Three bristle tufts, 120° apart, have to be shut into each side brush of a floor robot by a part that also forms the brush's face just above the floor. From the brush's axis and the floor, in mm, the hub above it has a 37.5 rim at z 8 and a plate with its top at z 11.5, pierced in line with each tuft by a slot 4.6 wide between radii 7.5 and 9.7; the tuft roots, 2.1 × 6 × 3.6 high, stand at radius 13.7 with their feet at z 3.9, in pockets of the hub that are 7.7 wide outside and reach out to radius 16.2 and down to z 4, and the drive spindle ends at z 5.3. The brush turns at 200 rpm through dust and hair under a roof at z 15, and two brushes per robot make 400,000 parts a year.

The tuft roots drop into the hub, so this part only needs to close them in and stay on. I mould it in ABS as a shallow dish with a 1.4 mm wall. Its flat face, 30 mm across, runs 2.5 mm above the floor, and the cone up to the 37.5 mm rim helps it ride over crumbs.

The dish's floor supports the roots at z 3.9 and clears the spindle by 1.4 mm. Three notches, 8 mm wide at the bottom, let the tufts out through the cone.

Three hooks pass through the hub's slots and catch on top of its plate with 0.2 mm of play. Each is 7.8 mm long to the barb and 1.2 mm thick, so the 0.5 mm it must bend strains it by about 1.5 %. They end 1.4 mm below the roof. A window under each barb lets the mould form it without slides.

CAD program (build123d, mm):

```python
"""Brush cap."""

import math
from functools import cache
from build123d import *

RIB = 1.2
DRAFT = 1.0
RIB_DRAFT = 0.6
PLAY = 0.2
BRUSH_ROOF_Z = 15
CAP_Z, CAP_FACE_D, CAP_D, CAP_TOP_Z, HUB_TOP_Z, CAP_WALL = 2.5, 30, 37.5, 8, 11.5, 1.4
CAP_WINDOW, CAP_WINDOW_R, GATEWAY_W = (3, 4.6), 11, 8
TUFTS = 3


def turned(profile, arc=360):
    """A profile of (radius, z) revolved about z; a sector lies evenly about +x."""
    with BuildPart() as part:
        with BuildSketch(Plane.XZ.rotated((0, 0, -arc / 2 if arc < 360 else 0))):
            Polygon(*profile, align=None)
        revolve(axis=Axis.Z, revolution_arc=arc)
    return part.part


def drafted(outline, z0, z1, angle=DRAFT):
    """The outline at z0, extruded to z1 and narrowing by the draft angle on the way."""
    way = math.copysign(1, z1 - z0)
    with BuildPart() as part:
        extrude([face.moved(Pos(0, 0, z0)) for face in outline.faces()], abs(z1 - z0), dir=(0, 0, way))
    flanks = lambda solid: [face for face in solid.faces() if abs(face.normal_at().Z) < 0.5]
    return Part([solid.draft(flanks(solid), Plane((0, 0, z0), z_dir=(0, 0, way)), angle) for solid in part.solids()])


def block(width, depth, z0, z1, at=(0, 0), angle=RIB_DRAFT):
    with BuildSketch() as outline:
        with Locations(at):
            Rectangle(width, depth)
    return drafted(outline.sketch, z0, z1, angle)


def prism(profile, plane, width):
    """A profile on a plane, extruded evenly to both sides."""
    with BuildPart() as part:
        with BuildSketch(plane):
            Polygon(*profile, align=None)
        extrude(amount=width / 2, both=True)
    return part.part


CAP_FLOOR = CAP_Z + CAP_WALL
CAP_HOOK_R = CAP_WINDOW_R - CAP_WINDOW[0] / 2
CAP_HOOK_Z = HUB_TOP_Z + PLAY


def cap_dish(t):
    return turned([(0, CAP_Z + t), (CAP_FACE_D / 2 - t / 2, CAP_Z + t), (CAP_D / 2 - t, CAP_TOP_Z - 0.8 + t / 2), (CAP_D / 2 - t, CAP_TOP_Z), (0, CAP_TOP_Z)])


def gateway():
    """The notch in the cap's cone through which a tuft leaves."""
    return block(10, GATEWAY_W, CAP_FLOOR, CAP_TOP_Z + 1, (CAP_FACE_D / 2 + 3, 0), -DRAFT)


def cap_window():
    """A window in the cap's face, and the way of the steel that forms the barb above it."""
    r, wide = CAP_HOOK_R, CAP_WINDOW[0]
    return prism([(r, CAP_Z - 1), (r, CAP_FLOOR), (r + 0.1, CAP_HOOK_Z), (r + 1.5, CAP_HOOK_Z), (r + wide, CAP_FLOOR),
                  (r + wide, CAP_Z - 1)], Plane.XZ, CAP_WINDOW[1])


@cache
def make_brush_cap():
    r = CAP_HOOK_R
    with BuildPart() as cap:
        add(cap_dish(0))
        add(cap_dish(CAP_WALL), mode=Mode.SUBTRACT)
        with BuildPart(mode=Mode.PRIVATE) as hook:
            add(prism([(r - RIB, CAP_FLOOR), (r, CAP_FLOOR), (r + 0.1, CAP_HOOK_Z), (r + 0.7, CAP_HOOK_Z), (r + 0.7, CAP_HOOK_Z + 0.4),
                       (r, CAP_HOOK_Z + 1.9), (r - 0.9, CAP_HOOK_Z + 1.9)], Plane.XZ, 6))
            add(block(CAP_D, CAP_WINDOW[1] - 0.4, CAP_FLOOR, BRUSH_ROOF_Z), mode=Mode.INTERSECT)
        with PolarLocations(0, TUFTS):
            add(hook.part)
            add(cap_window(), mode=Mode.SUBTRACT)
            add(gateway(), mode=Mode.SUBTRACT)
    return cap.part


result = make_brush_cap()
```
